We need a spacer, 160 a year, for the lifting lugs on a drone's freight box. A lug sits on top of the box's plastic roof, but mustn't clamp it: the roof has to slide as it warms and cools. The spacer carries the clamping force past it to a hollow beam underneath.

Heights from the inner face of the beam's bottom wall, where the spacer stands:

- top of the beam: 57 mm
- underside of the roof: 65 mm
- top of the roof, level with the lug's underside: 68 mm

An M8 bolt runs up the middle and clamps with up to 15 kN. The roof has a 20 mm hole, and the beam's top wall will be drilled to suit your part. Damp may get in.

The length is given: 68 mm, from the beam's bottom wall to the lug. It has to be cut square and true, since two spacers under a lug decide whether it stands level.

Round 6061 tube, 14 mm across with a 2.5 mm wall, leaves a 9 mm bore, which is the normal clearance for M8. Its ring of 90 mm² carries 15 kN at 166 MPa, against a yield of about 276 MPa. A 1.5 mm wall at the same diameter would reach 255 MPa, with next to nothing in hand.

At 14 mm it also leaves 3 mm all round in the roof's hole, so the plastic can move without touching it. Sawing is the only operation. There is no shoulder, and either end may go up.

The part in FreeCAD (millimetres):

```python
"""Lug sleeve."""

import FreeCAD as App
import Part
from FreeCAD import Vector

BOX_WALL = 3
BEAM_H = 60
ROOF_BEAM_WALL = 3
SKIN_PLAY = 8
SLEEVE_D, SLEEVE_WALL = 14, 2.5


def sleeve(d, wall, length):
    tube = Part.makeCylinder(d / 2, length)
    hole = Part.makeCylinder(d / 2 - wall, length + 2, Vector(0, 0, -1))
    return tube.cut(hole)


def make_lug_sleeve():
    """The lug stands on two of these, and not on the skin."""
    return sleeve(SLEEVE_D, SLEEVE_WALL, BOX_WALL + SKIN_PLAY + BEAM_H - ROOF_BEAM_WALL)


result = make_lug_sleeve()
Part.show(result)
```
